Under the access door of a wafer stocker, one side of the rectangular base has to carry the ends of the crane's track. It is 1850 mm long outside, lies between 60 and 110 mm above a cleanroom floor, and meets the base's front and rear sides, each 50 mm square, at right-angled corners that must be closed. Measured from its middle, two track beams 80 mm wide rest on top at ±205 mm with up to 700 N each, a floor bearer at +515 mm can bring 1500 N from a fitter's foot, the neighbouring sides have feet of their own at ±900 mm, and further M12 levelling feet with lock nuts may be added; 30 are needed a year.

The crane's track must stay level as the crane comes to this end, so I put a foot under each track beam, at ±205 mm. With the corner feet alone, two loads of 700 N could bend the beam by about 2.5 mm.

I use 50 × 50 × 5 mm tube of S235, which is sawn, drilled and TIG welded; thirty a year need no special section. The 5 mm wall gives an M12 thread 5 / 1.75 = 2.9 pitches. A 3 mm wall would give 1.7. The holes go through the lower wall only, on the tube's centre line.

Between a track foot and a corner foot the span is 695 mm. The fitter's 1500 N gives 1500 × 310 × 385 / 695 = 258 N·m, or 22 MPa on 11 800 mm³.

Both ends are mitred at 45°, so each corner closes without caps. The beam is powder coated after welding, when the seams can be covered too.

The part in OpenSCAD (millimetres):

```openscad
// Base access beam.

$fn = 96;

DEPTH = 1850;
CORNER = 50;
BASE_TUBE = [CORNER, CORNER, 5];

FOOT_THREAD = 12;
BEAM_Y = 205;

eps = 0.1;

module tube(width, depth, wall, length) {
    linear_extrude(length)
        difference() {
            offset(r = wall)
                square([width - 2 * wall, depth - 2 * wall], center = true);
            square([width - 2 * wall, depth - 2 * wall], center = true);
        }
}

// A tube along x that lies on z = 0 with its outer face at y = 0.
module lying(section, length, mitred = false) {
    height = section[0];
    depth = section[1];
    wall = section[2];
    end = length / 2;

    difference() {
        translate([-length / 2, depth / 2, height / 2])
            rotate([90, 0, 90])
                tube(depth, height, wall, length);
        if (mitred)
            for (side = [0, 1])
                mirror([side, 0, 0])
                    translate([0, 0, -eps])
                        linear_extrude(height + 2 * eps)
                            polygon([
                                [end + 1, -1],
                                [end + 1, depth + 1],
                                [end - depth - 1, depth + 1]
                            ]);
    }
}

module base_ring(length, feet) {
    difference() {
        lying(BASE_TUBE, length, mitred = true);
        for (x = feet)
            translate([x, CORNER / 2, -eps])
                cylinder(d = FOOT_THREAD, h = BASE_TUBE[2] + 2 * eps);
    }
}

base_ring(DEPTH, [-BEAM_Y, BEAM_Y]);
```
